On the open ledge of a forklift's bumper, beside the corner scanners, are four places kept for accessories. Each has two M5 threads 30 mm apart in a painted steel plate 6.35 mm thick. Until an accessory is fitted, a pad covers each place and keeps the screw heads off the paint. The line through the screws is 13.6 mm from the body's skirt at two places and 11.2 mm from the bumper's upright rim at the other two. The skirt's lower edge and the rim's top are 7 mm above the ledge. The pad carries no load but meets dust and wet mops. At four a truck, 600 are needed a year.

Nothing loads this pad, so it only has to lie flat and stay low. I cut it by laser from DC01 sheet 1.9 mm thick and powder coat it. A button-head M5 screw adds 2.75 mm, so the whole stands 4.7 mm high and stays below the skirt's edge.

The blank is 50 × 20 mm. Half its width is 10 mm, which leaves 1.2 mm to the rim and 3.6 mm to the skirt. Two 5.5 mm holes lie 30 mm apart, with 10 mm from each centre to the pad's end. The corners have a 2 mm radius so that they do not catch a cloth. It needs no bend and has no right or wrong way round.

The part in build123d (millimetres):

```python
"""Carrier pad."""

import math
from build123d import *

T2 = 1.9
CLEAR = {3: 3.4, 4: 4.5, 5: 5.5, 6: 6.6, 8: 9, 10: 11, 12: 13.5, 16: 17.5, 20: 22}  # ISO 273, medium
CARRIER_PAD = (50, 20)
PAD_SCREW_U = (-15, 15)
X, Y, Z = Vector(1, 0, 0), Vector(0, 1, 0), Vector(0, 0, 1)
CUT = Mode.SUBTRACT


def sin(angle):
    return math.sin(math.radians(angle))


def tan(angle):
    return math.tan(math.radians(angle))


def plan(z):
    """Sketch plane seen from above: (x, y), thickness upward."""
    return Plane((0, 0, z), X, Z)


def at(point, axis=Z, x_dir=None):
    """The place of a piece whose own z lies along axis."""
    axis = Vector(axis).normalized()
    if x_dir is None:
        x_dir = Y - axis * axis.Y if abs(axis.X) > 0.7 else X - axis * axis.X
    return Location(Plane(Vector(point), x_dir, axis))


def path(points, closed=True):
    """Lines through corners (u, v) or (u, v, radius), joined by tangent arcs."""
    spots = [Vector(p[0], p[1]) for p in points]
    stops, edges = [], []
    for k, here in enumerate(spots):
        radius = points[k][2] if len(points[k]) > 2 else 0
        if not radius:
            stops.append((here, None, here))
            continue
        back, on = (spots[k - 1] - here).normalized(), (spots[(k + 1) % len(spots)] - here).normalized()
        half = back.get_angle(on) / 2
        crown = here + (back + on).normalized() * (radius / sin(half) - radius)
        stops.append((here + back * (radius / tan(half)), crown, here + on * (radius / tan(half))))
    for k, (start, crown, end) in enumerate(stops):
        if crown is not None:
            edges.append(Edge.make_three_point_arc(start, crown, end))
        following = stops[(k + 1) % len(stops)][0]
        if (closed or k + 1 < len(stops)) and (following - end).length > 1e-4:
            edges.append(Edge.make_line(end, following))
    return edges


def outline(points):
    return Face(Wire(path(points)))


def frame(u0, u1, v0, v1, radius=0):
    return [(u0, v0, radius), (u1, v0, radius), (u1, v1, radius), (u0, v1, radius)]


def plate(plane, points, thickness, mode=Mode.ADD):
    extrude(plane * outline(points), thickness, dir=plane.z_dir, mode=mode)


def bosses(points, axis, d, length, mode=Mode.ADD):
    with Locations(*[at(p, axis) for p in points]):
        Cylinder(d / 2, length, align=(Align.CENTER, Align.CENTER, Align.MIN), mode=mode)


def holes(points, axis, d, depth):
    bosses(points, axis, d, depth, CUT)


def grid(us, vs):
    return [(u, v) for u in us for v in vs]


points = frame(-CARRIER_PAD[0] / 2, CARRIER_PAD[0] / 2, -CARRIER_PAD[1] / 2, CARRIER_PAD[1] / 2, 2)
thickness = T2
drilled = [(CLEAR[5], grid(PAD_SCREW_U, [0]))]
windows = ()
plane = plan

with BuildPart() as piece:
    base = plane(0).offset(-thickness / 2)
    plate(base, points, thickness)
    for window in windows:
        plate(base, window, thickness, CUT)
    for d, spots in drilled:
        holes([base.from_local_coords(p) for p in spots], base.z_dir, d, thickness)

result = piece.part
```
